Inside a tensioner bearing, eleven 6 mm balls on a 43 mm pitch circle must be kept evenly apart. The part has to go in from one side after the balls, between an inner ring of 39.2 mm and an outer ring of 46.8 mm, and stay there without fasteners; seen from the plane of the balls, the seals' steel discs lie at 4.9 mm on the entry side and at 4.2 mm on the far side. The outer ring turns at up to 7,000 a minute, so the balls circle at some 4,000, in grease at -40 to 120 °C, and 300,000 bearings are built a year.

Since it enters from one side, the cage is a crown: a closed back with open pockets that snap over the balls. Injection moulding makes it in one shot, in heat-stabilised PA6-GF30.

Each pocket is part of a sphere of 3.1 mm radius, 0.1 mm more than the ball's. Its claws reach 1.2 mm past the ball's middle, where the mouth has narrowed to 2 × √(3.1² - 1.2²) = 5.7 mm. The 6 mm ball has to spread it by 0.3 mm, and this is what holds the cage in.

The ring is 2.5 mm wide, centred on the pitch circle, so it clears both bearing rings. Its back is 1.8 mm thick, thinning to 0.8 mm behind each ball, and ends 3.9 mm from the ball plane. That leaves 1 mm to the seal's disc on the side with more room. The walls have 1° of draft, and fillets of 0.5 mm join the claws to the back.

The part in CadQuery (millimetres):

```python
"""Cage."""

import math

import cadquery as cq

balls = 11
pitch_d = 43
cage_w, cage_back, cage_t, cage_draft, pocket_r, claw_w, claw_top = 2.5, 3.9, 1.8, 1, 3.1, (8.6, 7.6), 1.2
foot_r = 0.5

high = cage_back + claw_top
inset = high * math.tan(math.radians(cage_draft))

cage = cq.Workplane("XY", origin=(0, 0, -cage_back)).circle(pitch_d / 2 + 2 * cage_w).extrude(cage_t)

claw = (
    cq.Workplane("YZ", origin=(pitch_d / 2, 0, 0))
    .polyline([
        (-claw_w[0] / 2, cage_t - cage_back),
        (claw_w[0] / 2, cage_t - cage_back),
        (claw_w[1] / 2, claw_top),
        (-claw_w[1] / 2, claw_top),
    ])
    .close()
    .extrude(cage_w, both=True)
)
for i in range(balls):
    cage = cage.union(claw.rotate((0, 0, 0), (0, 0, 1), 360 * i / balls))

cage = (
    cage.faces(cq.selectors.NearestToPointSelector((0, 0, cage_t - cage_back)))
    .edges("%LINE")
    .fillet(foot_r)
)

ring = (
    cq.Workplane("XZ")
    .polyline([
        (pitch_d / 2 - cage_w / 2, -cage_back),
        (pitch_d / 2 + cage_w / 2, -cage_back),
        (pitch_d / 2 + cage_w / 2 - inset, claw_top),
        (pitch_d / 2 - cage_w / 2 + inset, claw_top),
    ])
    .close()
    .revolve(360, (0, 0, 0), (0, 1, 0))
)
pockets = cq.Workplane("XY").polarArray(pitch_d / 2, 0, 360, balls).sphere(pocket_r, direct=(1, 0, 0))

result = cage.intersect(ring).cut(pockets)
```
